A closed vacuum tube, 35 outside and 32 inside, sticks out about 700 from the end of a load lock. Design the flange that joins them.

Datum: the tube's axis on the lock's end face. That face ends 25 above the axis, and nothing may stand above it. The lock has an O-ring groove from 35.2 to 41.8 across, round the axis, and M5 threads at 28 to each side, 15 above and below. A rod with magnets and guides, 31.75 across, slides inside the tube. In assembly flange and tube are pushed over it together, so the 32 bore must run through unbroken.

The tube's far end is propped. A hand leaning on its middle with 100 N puts 13 N·m on this joint. The tube never has to part from the flange, but both must come off the lock together. High vacuum inside; thirty a year.

A round flange that holds those screws would rise well past the lock's upper edge. I make it oblong, 72 wide and 48 high, so it ends 24 above the axis, 1 below the limit. The four M5 holes are 5.5 across and lie well outside the O-ring, which has flat metal on both sides.

The tube enters a 35.1 seat, 5 deep from the outer face, and is welded in. The seat squares the tube up before welding. Behind it the bore is 32, the same as the tube, so the rod's magnets and guides meet no step as the flange is pushed over them.

The flange is 12 thick, which leaves 7 behind the seat to keep the seal face flat. The 13 N·m over 30 between screw rows gives 430 N, or about 220 N a screw: little for an M5.

304L welds without losing its corrosion resistance. The plate is milled, with corners rounded by 8.

The part in OpenSCAD (millimetres):

```openscad
// Arm flange.

$fn = 96;

LOCK_L = 367;
ARM_TUBE_D = 35;
ARM_TUBE_BORE = 32;
ARM_FLANGE_T = 12;
ARM_SCREWS = corners(28, 15);
CLEAR_M5 = 5.5;
TUBE_START = LOCK_L + ARM_FLANGE_T - 5;
eps = 0.01;

function corners(x, y) = [[-x, -y], [x, -y], [x, y], [-x, y]];

module bore(d, z0, z1, at = [[0, 0]]) {
    for (p = at)
        translate([p[0], p[1], z0])
            cylinder(d = d, h = z1 - z0);
}

module oblong(w, h, r) {
    offset(r = r)
        square([w - 2 * r, h - 2 * r], center = true);
}

module flange() {
    difference() {
        linear_extrude(ARM_FLANGE_T)
            oblong(72, 48, 8);
        bore(ARM_TUBE_BORE, -eps, ARM_FLANGE_T + eps);
        bore(ARM_TUBE_D + 0.1, TUBE_START - LOCK_L, ARM_FLANGE_T + eps);
        bore(CLEAR_M5, -eps, ARM_FLANGE_T + eps, ARM_SCREWS);
    }
}

flange();
```
